Four battery leads cross the inside of a drone's hub, and a pull on their plugs must not reach the solder joints. This part is the lower half of the grip that holds them. The leads are 6 mm in diameter, side by side at 8 mm pitch, with their axes 31 mm above the hub floor. An upper half closes on it at the height of those axes. The floor is a 2 mm plate with two 3.4 mm holes, 19 mm either side of the middle of the row. Allow for a hand pull of 50 N along the leads. The hub is dry but dusty. Sixty are made a year.

The leads run high above the floor, so the part is a small bridge. It is 46 mm wide, 12 mm deep and 31 mm tall, printed in PA12, which also insulates.

Its top has four half-round grooves of 5.5 mm diameter. When the halves meet, each 6 mm lead is squeezed by 0.5 mm, however hard the screws are tightened. The holding force is still to be tested.

Two 3.4 mm holes run the full height, so long M3 screws clamp floor, saddle and upper half together. A 50 N pull at 31 mm tips the part with 1.6 N·m. Over the 6 mm from screw to edge that is about 260 N, shared by two screws.

An arch 28 mm wide and 21 mm high removes about 7 cm³ of plastic. It leaves two 9 mm legs round the screws and 7 mm of beam under the grooves.

The model, in CadQuery:

```python
"""Lead saddle."""

import cadquery as cq

M3_CLEAR = 3.4
LEAD_SQUEEZED = 5.5
LEAD_PITCH = 8
LEAD_Z = 31
LEAD_GRIP = (46, 12, 38)
GRIP_SCREW_X = 19

leads = (
    cq.Workplane("XZ", origin=(0, 0, LEAD_Z))
    .rarray(LEAD_PITCH, 1, 4, 1)
    .circle(LEAD_SQUEEZED / 2)
    .extrude(LEAD_GRIP[1], both=True)
)
window = (
    cq.Workplane("XY")
    .box(3.5 * LEAD_PITCH, 2 * LEAD_GRIP[1], 2 * (LEAD_Z - 10))
    .edges("|Y")
    .fillet(5)
)

result = (
    cq.Workplane("XY")
    .box(LEAD_GRIP[0], LEAD_GRIP[1], LEAD_Z, centered=(True, True, False))
    .faces(">Z")
    .workplane()
    .rarray(2 * GRIP_SCREW_X, 1, 2, 1)
    .hole(M3_CLEAR)
    .cut(leads)
    .cut(window)
)
```
